At the lower end of a canless motor, one piece must centre the rotor's bush, hold the winding and set its angle. Origin: the motor axis, on the top of the circuit board. The motor's 18 mm bore opens downward at z = 0.8. The winding, 13.1 mm outside and 9.6 inside, stands at z = 2.2, and its three 0.8 mm terminals go down to the board at 6 mm radius, at 0, 120 and 240 degrees. The bush is 4.03 mm across and 1.7 long below its flange, which lies on z = 2.2; it carries about 4 N. Hall latches on the board, at 4.8 mm radius between the terminals, need 1.2 mm of height. Two M1.6 board screws pass at (-9.2, ±6.6); about them the case's ribs, which stand from z = 0 to 0.8, leave round nests of 2.05 mm radius. The winding reaches 120 °C. Yearly need: 6,000.

The terminals need insulating, and the winding gets to 120 °C, so I mould the plate in PBT-GF30: one shot gives bush seat, terminal guides and clocking.

The rim is 18.06 mm, pressed into the 18 mm bore; it is 1.4 mm high, with a 0.3 mm lead-in. Two ears and two small toes stop against the case at z = 0.8. The ears nest in the case's ribs, which fixes the angle, and have 1.8 mm holes for the board screws.

Underneath, the plate is hollowed to a 0.9 mm roof, which gives the latches 1.3 mm. A 5.8 mm boss in the middle supports the bush along its full 1.7 mm. Its walls are 0.9 too, and 0.3 mm fillets ease the corners.

The bush hole is cored small and reamed to 4 mm from the rim, since moulding alone won't centre it well enough. The terminal holes are 1 mm with cones on top.

The model, in build123d:

```python
"""End plate. Carries the lower bush and the winding. Its rim is pressed into the case's motor bore until ears and toes meet the seam face, and the ears clock it; z = 0 stands on the board"""

import math
from build123d import *

ON_FLOOR = (Align.CENTER, Align.CENTER, Align.MIN)


def polar(radius, angle, centre=(0, 0)):
    return centre[0] + radius * math.cos(math.radians(angle)), centre[1] + radius * math.sin(math.radians(angle))


def heading(a, b):
    return math.degrees(math.atan2(b[1] - a[1], b[0] - a[0]))


SEAM_Z = 4.4
MOTOR = (10.8, 0)
LEAD_IN = 0.3
SMALL_SCREW_HOLE_D = 1.8
BOARD_SCREWS = [(1.6, -6.6), (1.6, 6.6)]
STATOR_D = 18
TERMINAL_HOLE_D = 1
TERMINAL_R = 6
TERMINAL_ANGLES = (0, 120, 240)
BUSH_D = 4
BUSH_LENGTH = 1.7
PLATE_Z, PLATE_PRESS, PLATE_T, PLATE_R, SKIRT_D, PLATE_BOSS_D = 5.8, 0.06, 0.9, 0.3, 16.6, 5.8
PLATE_D = STATOR_D + PLATE_PRESS
EAR_D, TOE_D, TOE_R, TOE_ANGLE = 4, 2, 8.55, 29
BOARD_Z = 2.6
BOARD_T = 1
BOARD_TOP_Z = BOARD_Z + BOARD_T


def countersunk(at, z, diameter, width, way=1):
    """The lead-in of a hole that goes from the height z upward (way 1) or downward (-1)."""
    return Solid.make_cone(diameter / 2 + width, diameter / 2, width, Plane((*at, z), z_dir=(0, 0, way)))


def rims(part, z, centre, diameter):
    """The circular edges of this diameter about centre, at the height z."""
    return part.edges().filter_by(GeomType.CIRCLE).filter_by(lambda e: abs(2 * e.radius - diameter) < 1e-3 and (e.arc_center - Vector(*centre, z)).length < 1e-3)


height, ear_t = PLATE_Z - BOARD_TOP_Z, SEAM_Z - BOARD_TOP_Z
under = height - PLATE_T
ears = [(x - MOTOR[0], y) for x, y in BOARD_SCREWS]
terminals = [polar(TERMINAL_R, angle) for angle in TERMINAL_ANGLES]
with BuildPart() as plate:
    with Locations((0, 0, ear_t)):
        Cylinder(PLATE_D / 2, height - ear_t, align=ON_FLOOR)
    chamfer(plate.edges().group_by(Axis.Z)[-1], LEAD_IN)
    with BuildSketch():
        Circle(SKIRT_D / 2)
        for end, width in [*((ear, EAR_D) for ear in ears), *((polar(TOE_R, side * TOE_ANGLE), TOE_D) for side in (-1, 1))]:
            with Locations(Rot(0, 0, heading((0, 0), end))):
                SlotCenterPoint((math.hypot(*end) / 2, 0), (math.hypot(*end), 0), width)
    extrude(amount=ear_t)
    # Room for the Hall latches, round a short boss from which the shaft's end stands out
    Cylinder(SKIRT_D / 2 - PLATE_T, height - BUSH_LENGTH, align=ON_FLOOR, mode=Mode.SUBTRACT)
    with BuildSketch():
        Circle(SKIRT_D / 2 - PLATE_T)
        Circle(PLATE_BOSS_D / 2, mode=Mode.SUBTRACT)
    extrude(amount=under, mode=Mode.SUBTRACT)
    fillet(rims(plate, under, (0, 0), SKIRT_D - 2 * PLATE_T) + rims(plate, under, (0, 0), PLATE_BOSS_D), PLATE_R)
    Hole(BUSH_D / 2)
    with Locations(*terminals):
        Hole(TERMINAL_HOLE_D / 2)
    add([countersunk(at, height, TERMINAL_HOLE_D, LEAD_IN, way=-1) for at in terminals], mode=Mode.SUBTRACT)
    with Locations(*ears):
        Hole(SMALL_SCREW_HOLE_D / 2)

result = plate.part
```
